A fitter sets a robot's shoulder and elbow encoders by eye, lining up a mark on the arm with a tick on the joint's ring. We need the arm's mark: two per robot, 600 a year.

It sits in a flat pocket 34.2 mm wide with 5 mm corner radii. Take the pocket's M5 thread as datum. The closed end is 12 mm away, and the turning ring begins 16 mm away on the opposite side. The ring's tick lines up 10 mm to the right of the thread, seen from above the pocket with the ring at the far side. At that tick, the pocket floor is 6.7 mm below the ring's rim at the shoulder and 5 mm below it at the elbow. The line must not stand above either rim. It carries no load, but must remain readable under oil mist.

Both joints offer the same pocket, so one plate serves both. It is laser-cut from 5 mm 5052-H32 sheet, engraved in the same job and then tumbled.

The plate is 34 × 24 mm, with 5 mm corners at the pocket's closed end and 1 mm corners at the ring's end. It has 0.2 mm of side play and stops 4 mm short of the turning ring. Its thickness brings the line up to 1.7 mm below the shoulder rim and level with the elbow rim, close enough to sight across.

A central 5.5 mm hole takes the screw. The line runs the full 24 mm, 10 mm to one side, where an 8.5 mm screw head can't cover it. It is 0.3 mm wide and 0.3 mm deep, so it doesn't depend on ink that oil could remove.

With four 5 mm corners, the plate also fits the pocket turned half round. The line is then 20 mm from its true place, and an encoder set by it is over 8° out. That is why the two corners at the ring's end (+Y in the program) have a 1 mm radius: turned round, they foul the pocket's 5 mm corners by over 1 mm, even with the screw hole's play taken up, and the plate can't lie flat.

CAD program (build123d, mm):

```python
"""Zero mark."""

import math
from dataclasses import dataclass
from build123d import *

CLEARANCE = {3: 3.4, 4: 4.5, 5: 5.5, 6: 6.6, 8: 9, 10: 11, 16: 18}


def polar(r, degrees, x=0, y=0):
    return x + r * math.cos(math.radians(degrees)), y + r * math.sin(math.radians(degrees))


def corners(width, height, x=0, y=0):
    return [(x + u * width / 2, y + v * height / 2) for u, v in ((1, 1), (-1, 1), (-1, -1), (1, -1))]


def rounded(width, height, r, x=0, y=0):
    """The corner circles of a rounded rectangle."""
    return [(u, v, r) for u, v in corners(width - 2 * r, height - 2 * r, x, y)]


MARK_TICK = 10
MARK_SIZE, MARK_THICKNESS = (34, 24), 5


def outline(circles):
    """The face inside a band stretched round circles (x, y, r), which are listed anticlockwise."""
    if len(circles) == 1:
        return Face(Wire.make_circle(circles[0][2], Plane((*circles[0][:2], 0))))
    following = circles[1:] + circles[:1]
    ways = [math.degrees(math.atan2(b[1] - a[1], b[0] - a[0]) - math.acos((a[2] - b[2]) / math.dist(a[:2], b[:2]))) for a, b in zip(circles, following)]
    edges = []
    for (x, y, r), (u, v, s), come, go in zip(circles, following, ways[-1:] + ways, ways):
        edges.append(Edge.make_three_point_arc(*(polar(r, come + (go - come) % 360 * part, x, y) for part in (0, 0.5, 1))))
        edges.append(Edge.make_line(polar(r, go, x, y), polar(s, go, u, v)))
    return Face(Wire(edges))


def prism(circles, z0, z1, plane=Plane.XY):
    return plane * Solid.extrude(Pos(0, 0, z0) * outline(circles), (0, 0, z1 - z0))


def machine(features):
    """Cuts the features from the part that is being built."""
    add([solid for feature in features for solid in feature.solids()], mode=Mode.SUBTRACT)


@dataclass
class Flat:
    """A laser-cut plate: its outline and openings as circles (x, y, r), and the holes that are drilled afterwards."""
    thickness: float
    circles: list
    openings: list
    drilled: list = ()
    ticks: list = ()  # engraved lines along Y: x, from y, to y


def hole_circles(points, d):
    return [[(x, y, d / 2)] for x, y in points]


# The corners at the ring's end, +Y, are sharper, so that the plate can't lie flat in its pocket turned half round
ZERO_MARK = Flat(MARK_THICKNESS, rounded(*MARK_SIZE, 1)[:2] + rounded(*MARK_SIZE, 5)[2:], hole_circles([(0, 0)], CLEARANCE[5]), ticks=[(MARK_TICK, -MARK_SIZE[1] / 2, MARK_SIZE[1] / 2)])


def block(x0, x1, y0, y1, z0, z1):
    return Solid.make_box(x1 - x0, y1 - y0, z1 - z0, Plane((x0, y0, z0)))


flat = ZERO_MARK

with BuildPart() as piece:
    extrude(outline(flat.circles), flat.thickness)
    add([prism(opening, -1, flat.thickness + 1) for opening in flat.openings], mode=Mode.SUBTRACT)
    for x, y0, y1 in flat.ticks:
        add(block(x - 0.15, x + 0.15, y0, y1, flat.thickness - 0.3, flat.thickness), mode=Mode.SUBTRACT)
    if flat.drilled:
        machine(flat.drilled)

result = piece.part
```
